The top of a small floating hull is closed by a removable plastic deck on a foam seal. This piece frames the opening and takes the deck's screws. All positions are from the deck's centre.

- Hull sides: 138.5 mm to left and right.
- Aft: a vertical lip at 193 mm. Forward: a bow plate sloping at 45 degrees, 198.2 mm away at the level of this piece's top.
- Deck: 276 x 385 mm, with 24 M3 screws evenly spaced on a rectangle 261 x 370 mm, six along each short side and eight along each long one.
- The seal needs a flat land at least 12 mm wide all round.
- A board tray 124 x 338 mm and both hands must pass the opening.
- The deck is opened for service, so the threads must last.
- It becomes part of a welded 5052 hull. One a year.

The rim is a flat ring, so the laser cuts it whole from 5052-H32 sheet and it is welded in round its edge. A ring in one piece has no joints under the foam.

Thickness follows from the threads. The hull's own 1.5 mm sheet would hold three turns of M3; 3 mm holds six, and needs no loose nuts inside the hull.

The opening is 249 x 358 mm, with corners of radius 8. It passes the tray with 20 mm to spare in length. At the sides and aft 14 mm of land is left, of which the deck covers 13.5; the bow end is wider, since the plate there slopes away. Each screw lies at least 6 mm from the opening's edge, and at the sides 8 mm from the hull, so its hole stays clear of the weld.

CAD program (OpenSCAD, mm):

```openscad
// Deck rim.

$fn = 96;

HULL_T = 1.5;
PLATE_T = 3;
HULL_W = 280;
DECK_Z = 230;
STEM_Y = -264;
SIDE_X = HULL_W / 2;
INNER_X = SIDE_X - HULL_T;
HATCH_END_Y = 122;
DECK_T = 3;
FILM_T = 0.2;
DECK_STOP = [3, 6, 2];
DECK_UNDER_Z = DECK_Z - FILM_T - DECK_T;
RIM_TOP_Z = DECK_UNDER_Z - DECK_STOP[2];
RIM_LAND = 14;
RIM_CORNER = 8;
DECK_Y = (STEM_Y + HATCH_END_Y) / 2;
HATCH_L = HATCH_END_Y - STEM_Y - 2 * RIM_LAND;
HATCH_W = 2 * (INNER_X - RIM_LAND);
DECK_SCREWS = [
    for (i = [0:5], j = [0:7])
        if (i == 0 || i == 5 || j == 0 || j == 7)  // only the outermost of the grid
            [(HATCH_W + RIM_LAND - 2) * (i / 5 - 0.5), (HATCH_L + RIM_LAND - 2) * (j / 7 - 0.5)]
];

module rounded_rectangle(w, l, r) {
    offset(r = r)
        square([w - 2 * r, l - 2 * r], center = true);
}

module rim() {
    rim_l = HATCH_END_Y - STEM_Y + DECK_Z - RIM_TOP_Z;

    linear_extrude(height = PLATE_T)
        difference() {
            translate([-INNER_X, HATCH_END_Y - DECK_Y - rim_l])
                square([2 * INNER_X, rim_l]);
            rounded_rectangle(HATCH_W, HATCH_L, RIM_CORNER);
            for (p = DECK_SCREWS)
                translate(p)
                    circle(r = 3 / 2);
        }
}

rim();
```
